A robot's disinfectant tank is filled through an upright PVC bowl, 60 mm across, and this piece closes it. From the bowl's rim downward there is a seat 54.8 mm in diameter and 2.1 mm deep, holding an O-ring of 50 mm bore and 2.5 mm cord; below that an M48 x 2 internal thread runs to 16 mm deep. Staff in wet gloves open and close it by hand at every fill, and it must seal against splashing hydrogen peroxide solution. Gas from the peroxide leaves the tank by an overflow pipe of 16 mm bore, which is open to the air through the fog chamber and the mast, so the cap needs no vent. It should not overhang the 68 mm catch lip under the bowl. 150 a year are wanted.

The bowl already holds the ring, so the cap needs only a flat face to press it. When that face lands on the rim, the 2.5 mm cord is squeezed to 2.1 mm, or 16%, however hard the user turns.

The plug reaches 12 mm down. Its M48 x 2 thread occupies the lower 9 mm, four and a half turns, with a 1.3 mm lead-in. A relief of 45 mm diameter fills the 3 mm under the head, so the thread has room to run out and the face can seat fully.

The head matches the bowl at 60 mm and is 12 mm high. Wet gloves would slip on a smooth rim, so it has a straight knurl: 118 grooves at 1.6 mm pitch, 0.6 mm deep, with lands 0.4 mm wide between them. The knurl covers the 11 mm below the chamfer and runs out into it. It is cut, not rolled, so the head stays at 60 mm. PP withstands peroxide. At this volume the cap is turned from solid bar. The knurl is cut on the same lathe and every other feature is round, so it needs no milling.

The part in CadQuery (millimetres):

```python
"""Filler cap. Its M48 x 2 thread is drawn plain."""

import cadquery as cq

CAP_H = 12
CAP_THREAD = 48
CAP_PLUG = 12
CAP_RELIEF = (45, 3)
BOWL_D = 60
KNURL = (118, 0.6)  # grooves, at 1.6 pitch, and their depth


def profile(*points):
    """Half section (radius, height) of a round piece."""
    return cq.Workplane("XZ").polyline(points).close()


r, relief, outer = CAP_THREAD / 2, CAP_RELIEF[0] / 2, BOWL_D / 2
part = profile((0, -CAP_PLUG), (r - 1.3, -CAP_PLUG), (r, 1.3 - CAP_PLUG), (r, -CAP_RELIEF[1]), (relief, -CAP_RELIEF[1]), (relief, 0), (outer, 0),
               (outer, CAP_H - 1), (outer - 1, CAP_H), (0, CAP_H)).revolve(360, (0, 0), (0, 1))
grooves = (
    cq.Workplane("XY")
    .polarArray(outer, 180 / KNURL[0], 360, KNURL[0])
    .polygon(4, 2 * KNURL[1])  # its inner corner cuts a V of 90 degrees
    .extrude(CAP_H)
)

result = part.cut(grooves)
```
